This is the hollow probe that carries a disposable pipette tip. Heights are from its lower end.

- Tip: seated with its rim at 10 mm. Its mouth is 5.8 mm; two sealing rings of 4.74 mm bore sit at 4 and 7 mm.
- Stripper: a ring of 4.9 mm bore slides on the lower part. With a tip seated, its upper edge is at 25 mm and must find a stop there. A sleeve of 6 mm bore slides above it, up to 78 mm.
- Block: its underside is at 79 mm, with an M5 thread 9.5 mm deep and a 4.2 mm core hole whose floor is at 90.3. An O-ring of 1 mm cord lies on that floor. A 0.5 mm fork tag with a 4.3 mm slot is clamped under the block as an electrical contact.

Tips may be up to 1.5 mm off centre. Push: 40 N. Water at 2 bar and reagents inside. 1,600 a year.

The piece must conduct to the tag and stand water and reagents, so it is 316 stainless. Precision tube with a 2 mm bore saves drilling 90 mm deep; both ends are turned and the outside is ground.

The nose is 4.8 mm, 0.06 over the tip's rings. Its end narrows to 2.6 mm, so it enters a 5.8 mm mouth up to 1.6 mm off centre. The taper is over at 3.5 mm, before the first ring. At 25 mm the diameter steps up to 5.9, and that step stops the stripper ring and so sets the tip's depth.

A shoulder at 78.5 mm clamps the tag. Above it, a relief of 3.8 mm clears the fork's slot, then comes the M5 thread. The relief is the weakest section between tip and block, with 8.2 mm² of metal: 40 N gives 5 MPa. A plain end beyond the thread stops at 89.5 mm and squeezes the 1 mm O-ring to 0.8.

CAD program (build123d, mm):

```python
"""Mandrel."""

from functools import cache
from build123d import *

RELIEF = (3.8, 1.5)
MANDREL_D, MANDREL_BORE, MANDREL, STUD, PILOT, NOSE, NOSE_POINT = 5.9, 2, 78.5, 8.5, 2.5, (4.8, 25), (2.6, 3.5)


def outline(points):
    """A polygon; a third number rounds that corner."""
    with BuildSketch(mode=Mode.PRIVATE) as s:
        Polygon(*[p[:2] for p in points], align=None)
        for u, v, r in [p for p in points if len(p) == 3]:
            fillet(s.vertices().sort_by_distance((u, v, 0))[0], r)
    return s.sketch


def turned(profile):
    """A body of revolution about z, from (diameter, z) corners."""
    revolve(Plane.XZ * outline([(d / 2, z) for d, z in profile]), Axis.Z)


def stud_profile(shoulder, length):
    """An M5 stud with its relief and chamfer."""
    floor, width = RELIEF
    return [(floor, shoulder), (floor, shoulder + width), (5, shoulder + width), (5, shoulder + length - 0.6), (floor, shoulder + length)]


@cache
def make_mandrel():
    (nose, reach), top = NOSE, MANDREL + STUD + PILOT
    with BuildPart() as p:
        turned([(MANDREL_BORE, 0), (NOSE_POINT[0], 0), (nose, NOSE_POINT[1]), (nose, reach), (MANDREL_D, reach), (MANDREL_D, MANDREL), *stud_profile(MANDREL, STUD),
                (RELIEF[0], top), (MANDREL_BORE, top)])
    return p.part


result = make_mandrel()
```
